Our drone's booms come off for transport. At the front fixing point, each boom's inner tube must hang from a wing rib by one screw. Please design the fitting on the tube; 300 a year.

Datum is the boom's axis, in mm. The carbon tube is 20 by 20, its centre 4 below the axis, and it leans 4° sideways. The rib stands upright above it, 10 thick, with a flat foot at 24 above the axis. An M5 screw comes down through the rib and reaches to 16 above the axis. It is tightened to 3 N m.

With the rear rotor at full power and the tail lifting, the boom pulls down here with 490 N. It must not twist under the rib. Around the tube, the boom's shell leaves 23 to each side and 21 below the axis.

The pull is 490 N, while 3 N m on an M5 screw clamps with about 3 kN, so the joint stays closed. The fitting must hold that thread and grip the tube without drilling it.

I use a closed ring round the tube, cut by laser from 10 mm 6061-T6 plate and bonded on. Its seat is 20.2 square and turned 4°, so that the head stands upright under the rib. The wall is 4.2. Taken as a beam under the tube, it sees about 42 MPa.

The head's flat seat lies at 24, with an M5 thread down through it. The screw engages 8 mm, about 1.6 diameters, which is enough in aluminium.

Two cheeks, 2.5 thick and 2.5 high, take the rib's foot between them with 0.3 of play. They stop the twist and guide the boom into place, helped by a chamfer on each.

The model, in build123d:

```python
"""Front hanger. It is drawn lying flat: the boom's axis is the Z axis, and Y points up, so that the heights named _Z are measured along Y."""

from build123d import *

SIDES = (1, -1)
FITTING = 10
TUBE_PLAY = 0.2
BOX_RADIUS = 2.5
RIGGING_THREAD = 5
CANT = 4
HANGER_TOPS, HANGER_WALL = (24, 29.3), 4.2
HANGER_CHEEK, HANGER_SEAT = 2.5, FITTING + 0.3  # two cheeks take the boom rib's foot between them
SPINE = 20
SPINE_Z = -4
SEAT_Z = SPINE_Z + SPINE / 2


def rod(d, start, end):
    way = Vector(end) - Vector(start)
    return Solid.make_cylinder(d / 2, way.length, Plane(start, z_dir=way))


def rounded(points, radius):
    face = Face(Wire.make_polygon(points))
    return face.fillet_2d(radius, face.vertices())


def slot(width, length, radius, x=0, y=0):
    return rounded([(x + a * width / 2, y + b * length / 2) for a, b in ((-1, -1), (1, -1), (1, 1), (-1, 1))], radius)


def plate(outline, thickness, openings=(), lugs=()):
    """A flat piece: its outline, the lugs that stand on it, and its openings."""
    with BuildPart() as part:
        with BuildSketch():
            add(outline)
            for lug in lugs:
                add(lug)
            for opening in openings:
                add(opening, mode=Mode.SUBTRACT)
        extrude(amount=thickness, dir=(0, 0, 1))
    return part.part


def spine_seat(grown=0.0):
    return slot(*[SPINE + TUBE_PLAY + 2 * grown] * 2, BOX_RADIUS + grown, 0, SPINE_Z)


top = HANGER_TOPS[0]

seat = HANGER_SEAT / 2
flank = ((seat + HANGER_CHEEK, SEAT_Z + 2), (seat + HANGER_CHEEK, top + HANGER_CHEEK), (seat + 1, top + HANGER_CHEEK), (seat, top + HANGER_CHEEK - 1), (seat, top))
head = Face(Wire.make_polygon([(s * x, z) for s in SIDES for x, z in flank[::s]]))
with BuildPart() as part:
    add(plate(spine_seat(HANGER_WALL).rotate(Axis.Z, -CANT), FITTING, [spine_seat().rotate(Axis.Z, -CANT)], [head]))
    add(rod(RIGGING_THREAD, (0, 0, FITTING / 2), (0, 40, FITTING / 2)), mode=Mode.SUBTRACT)

result = part.part
```
